A gearmotor in a pool robot drives a 45-tooth wheel through a 5M toothed belt (5 mm pitch, round teeth), 9 mm wide. We need the small pulley for it, 20,000 a year. Distances are in mm from the end of the motor's shaft.

- The shaft turns at 108 rpm and the wheel should turn at about 43.
- Shaft: 8 across, with a flat 3 from its axis over the last 10.5, tapped M4 in its end.
- A plastic bush, bore 14.15, lies from 10.5 inboard to 5.6 outboard. The pulley should run in it, so that the belt does not bend the shaft.
- Belt centre: 11.2 outboard.
- Room: a shaft seal 12 inboard; another belt passes 18.7 outboard.
- Torque up to 1.9 N m, in both directions.
- It runs wet, in chlorinated water, and the belt is slipped on from the inboard end.

45 x 43 / 108 gives 18 teeth. At 1.9 N m the belt then pulls 133 N, and the shaft's flat presses on the bore with about 90 MPa (3 x 1,900 / (2.65² x 9)). Acetal would yield at that, so the pulley is 316 steel, which also stands the water.

Teeth, hub and D-shaped bore come in one metal injection moulding, which 20,000 pieces a year pay for. Only the 14 mm hub is then ground, since it is the bearing surface.

The toothed part is 9.7 mm wide for the 9 mm belt. There is one flange, 34 mm across, on the outboard side only, because the belt has to go on from the other. An M4 screw draws a 3 mm web against the shaft's end, with its head sunk in the pulley. A recess in the outer face leaves about 1.7 mm under the tooth grooves and keeps the section even for sintering.

The grooves have the standard round 5M form, 2.16 mm deep, with a floor of 1.56 mm radius and lips rounded to 0.48. The belt's round teeth, of about 1.5 mm radius, have about 0.06 mm of play a side next to the flange and, with the mould's draft, 0.13 at the inboard end. Straight-sided grooves, 3.4 mm wide at the mouth and 2.0 at the floor, would pinch them by up to 0.06 mm a side. The 45-tooth wheel needs round 5M grooves too, which we ask of its designer.

The model, in CadQuery:

```python
"""Motor pulley. Stainless steel; its ground hub runs in the pulley bush, close beside the belt.

Z points outboard from the hub's inboard end; the end of the motor's shaft is at z = 10.5.
WHEEL_X, PULLEY_X and DRIVE_SHAFT_END are measured from the robot's middle.
"""

import math
import cadquery as cq

DRAFT = 1.0
SLIM_DRAFT = 0.6  # deep walls, teeth and bores
WHEEL_X = 158
STEP_TEETH = (45, 5, 0.57, 2.16, 1.56, 0.48)  # 5M: number, pitch, pitch line over the tips, groove depth, radii of its floor and its lips
PULLEY_TEETH = (18, *STEP_TEETH[1:])
PULLEY_X, PULLEY_HUB_D, PULLEY_TEETH_Z, PULLEY_FLANGE_R, PULLEY_FLANGE_T = 131.5, 14, 16.8, 17, 1.5
SHAFT_D = 8
SHAFT_FLAT = 3
HUB_PLAY = 0.05
DRIVE_SHAFT_END = 142


def run(length, angle=DRAFT):
    """How far a drafted face moves over its length."""
    return abs(length) * math.tan(math.radians(angle))


def turned(*points):
    """A round body on Z from its half profile of (radius, z) points."""
    return cq.Workplane("XZ").polyline(points).close().revolve(360, (0, 0), (0, 1))


def polar(r, angle):
    return cq.Vector(r * math.cos(math.radians(angle)), r * math.sin(math.radians(angle)), 0)


def tip_radius(teeth):
    return teeth[0] * teeth[1] / math.tau - teeth[2]


def toothed(teeth, z0, z1):
    """A timing pulley's body, drafted from z0 to z1, with a round groove toward +Y."""
    count, _, _, depth, floor, lip = teeth

    def outline(z, less):
        r, floor_r, lip_r = tip_radius(teeth) - less, floor + less / 2, lip - less / 2
        floor_at, lip_at = r - depth + floor_r, r - lip_r  # from the axis to the centres of the arcs, which run into each other smoothly
        turn = math.degrees(math.acos((floor_at**2 + lip_at**2 - (floor_r + lip_r) ** 2) / (2 * floor_at * lip_at)))
        start = polar(r, 90 - turn)
        wire = cq.Workplane("XY", origin=(0, 0, z)).moveTo(start.x, start.y)
        for k in range(count):
            a, b = 90 + 360 * k / count, 90 + 360 * (k + 1) / count
            groove = []
            for way in (-1, 1):
                centre, crest = polar(lip_at, a + way * turn), polar(r, a + way * turn)
                joint = centre + (polar(floor_at, a) - centre).normalized() * lip_r
                middle = centre + (crest + joint - centre * 2).normalized() * lip_r
                groove += [crest, middle, joint][::-way]
            wire = (
                wire.threePointArc(groove[1], groove[2])
                .threePointArc(polar(r - depth, a), groove[3])
                .threePointArc(groove[4], groove[5])
                .threePointArc(polar(r, (a + b) / 2), polar(r, b - turn))
            )
        return wire.close().val()

    wires = [outline(z0, 0), outline(z1, run(z1 - z0, SLIM_DRAFT + 0.2))]
    return cq.Workplane(obj=cq.Solid.makeLoft(wires, True))


def flatted(play, length):
    """A motor shaft's end, or the bore for it, with its flat toward +X."""
    r, x = SHAFT_D / 2 + play, SHAFT_FLAT + play
    y = math.sqrt(r**2 - x**2)
    return cq.Workplane("XY").moveTo(x, y).threePointArc((-r, 0), (x, -y)).close().extrude(length)


seat, flange = DRIVE_SHAFT_END - PULLEY_X, WHEEL_X - PULLEY_X
top = flange + PULLEY_FLANGE_T
hub_r = PULLEY_HUB_D / 2
step, recess = seat + 3, PULLEY_TEETH_Z + 2.5

hub = turned((0, 0), (hub_r - run(0.6, 30), 0), (hub_r, 0.6), (hub_r, PULLEY_TEETH_Z), (0, PULLEY_TEETH_Z))
rim = cq.Workplane("XY", origin=(0, 0, flange)).circle(PULLEY_FLANGE_R).extrude(PULLEY_FLANGE_T)
lead_in = turned((0, 0), (SHAFT_D / 2 + 0.5, 0), (SHAFT_D / 2, 0.5), (0, 0.5))
screw_bore = turned(
    (0, seat),
    (2.2, seat),
    (2.2, step),
    (4.5, step),
    (4.5 + run(recess - step), recess),
    (9.8, recess),
    (9.8 + run(top - recess), top),
    (0, top),
)

result = (
    hub.union(toothed(PULLEY_TEETH, flange, PULLEY_TEETH_Z))
    .union(rim)
    .cut(flatted(HUB_PLAY / 2, seat))
    .cut(lead_in)
    .cut(screw_bore)
)
```
